Fitters change two backup cells in the rear of a wash-down robot arm while it stays in place. Design the lid over the opening.

It sits on a flat aluminium plate 3 mm thick. From the centre of the opening: the window is 62 × 38 mm; four M3 threads, closed at the back, lie at ±38, ±18 mm. The seal is a ring of closed-cell foam, 84 × 48 mm outside, open to the size of the window and 3 mm thick, with a 3.4 mm hole for each screw, and it must end up 2 mm thick every time, whoever tightens the screws. It pushes back with about 170 N. Neighbouring screws and a socket leave a field 92 mm wide, from 29 mm below the centre to 26.5 mm above it.

The outside is hosed daily and must pass IP67. Make it stiff enough not to gape between screws. We'll build 400 arms a year.

The seal must always end at 2 mm, so I don't leave that to the fitter's hand. The hatch has a recess exactly 2 mm deep, and a rim 2 mm wide round it lands on the plate as a stop. Further tightening adds nothing to the squeeze.

The recess takes the 84 × 48 mm foam, which makes the hatch 88 × 52 mm with 6 mm corners. That fits the field, with 0.5 mm left at the top.

I start from 6 mm 6061-T6 plate, so 4 mm remains over the recess. Under the foam's 170 N I estimate a bow of 0.03 mm, small beside the foam's 1 mm of squeeze. Four 3.4 mm holes pass the screws through the foam itself. Water that creeps in under a head meets a thread closed at the back, and 5.7 mm of squeezed foam between the hole and the window.

The outline is laser cut, which needs no tool at this volume. The recess is then milled and the holes drilled. Tumbling takes off the burrs, and paint protects it from the daily wash.

The part in FreeCAD (millimetres):

```python
"""Battery hatch."""

import FreeCAD as App
import Part
from FreeCAD import Vector


def box(x0, x1, y0, y1, r, height):
    body = Part.makeBox(x1 - x0, y1 - y0, height, Vector(x0, y0, 0))
    corners = [e for e in body.Edges if e.BoundBox.ZLength > height / 2]
    return body.makeFillet(r, corners)


def four(x, y):
    return [(x, y), (-x, y), (-x, -y), (x, -y)]


CLEARANCE = 3.4  # M3
x, y, r = 44, 26, 6
t, rim, recess = 6, 2, 2
holes = four(38, 18)

block = box(-x, x, -y, y, r, t)
pocket = box(-x + rim, x - rim, -y + rim, y - rim, r - rim, recess)
drilled = [Part.makeCylinder(CLEARANCE / 2, t, Vector(hx, hy, 0)) for hx, hy in holes]

result = block.cut(pocket)
for hole in drilled:
    result = result.cut(hole)

Part.show(result)
```
